- Joins one eye of a suspension damper to the plate beside it, on a small indoor robot. Each robot has four such joints, so 16,000 a year.
- Datum: the plate's outer face. The plate is 19.05 mm thick with an 8.00 mm reamed bore. The damper's eye lies against its inner face, 20 mm wide, bore 8.03 mm.
- The eye swings a few degrees on the pin. The pin is supported by the plate only.
- At two of the joints a turning wheel hub runs 4.0 mm outside the datum face. Nothing may touch it.
- Load: 340 N across the pin at the middle of the eye, when the suspension is on its stop; allow double for a knock.
- Must come out for a damper change with hand tools, once the wheel is off.
- Mop water and floor dirt.

The pin is a short cantilever. 340 N acts 10 mm from the plate's face, which gives 3.4 N m and 68 MPa in a 7.97 mm shank, or about 137 MPa for a doubled knock. Stainless 304 bears that and needs no coating that would wear off in the eye.

At 16,000 a year the pin is cold headed from wire, which forms the head without turning away a 12 mm bar, and the shank is then ground. It has 0.03 mm of play in the plate and 0.06 mm in the eye.

The head is 12 mm across and only 2.4 mm thick, so it clears the wheel hub by 1.6 mm when it lies on the plate. The pin can slide 0.6 mm outward, 0.5 mm before the clip's groove and 0.1 mm in it, and the head then still clears the hub by 1.0 mm. Plate and eye together measure 39.05 mm. The groove begins at 39.55 mm, which leaves the eye free to swing. It is 6 mm in diameter and 0.8 mm wide for a standard E-clip, which a screwdriver removes. A chamfer leads the pin in.

CAD program (FreeCAD, mm):

```python
"""Damper pin."""

import FreeCAD as App
import Part
from FreeCAD import Vector

ARM_W = 19.05
PIVOT_D = 12
DAMPER_EYE = 20
PIN_D = 8
Z = Vector(0, 0, 1)


def turned(profile):
    """The outline (radius, height) revolved about Z."""
    points = [Vector(r, 0, h) for r, h in profile]
    face = Part.Face(Part.makePolygon(points + points[:1]))
    return face.revolve(Vector(0, 0, 0), Z, 360)


E_CLIPS = {PIN_D: (6, 12, 0.7), PIVOT_D: (9, 18.5, 1.1)}  # DIN 6799 by the pin's diameter: groove, outside, thickness


def pin_profile(grip, head=12, d=PIN_D):
    """A headed pin with a groove for its clip; z = 0 is under the head."""
    r, groove, wide = d / 2 - 0.015, E_CLIPS[d][0] / 2, E_CLIPS[d][2] + 0.1
    end = grip + wide + 2.2
    return [(0, -2.4), (head / 2 - 0.4, -2.4), (head / 2, -2), (head / 2, 0), (r, 0), (r, grip), (groove, grip), (groove, grip + wide), (r, grip + wide), (r, end - 0.6), (r - 0.6, end), (0, end)]


DAMPER_GRIP = ARM_W + DAMPER_EYE + 0.5

pin = turned(pin_profile(DAMPER_GRIP))

result = pin
Part.show(result)
```
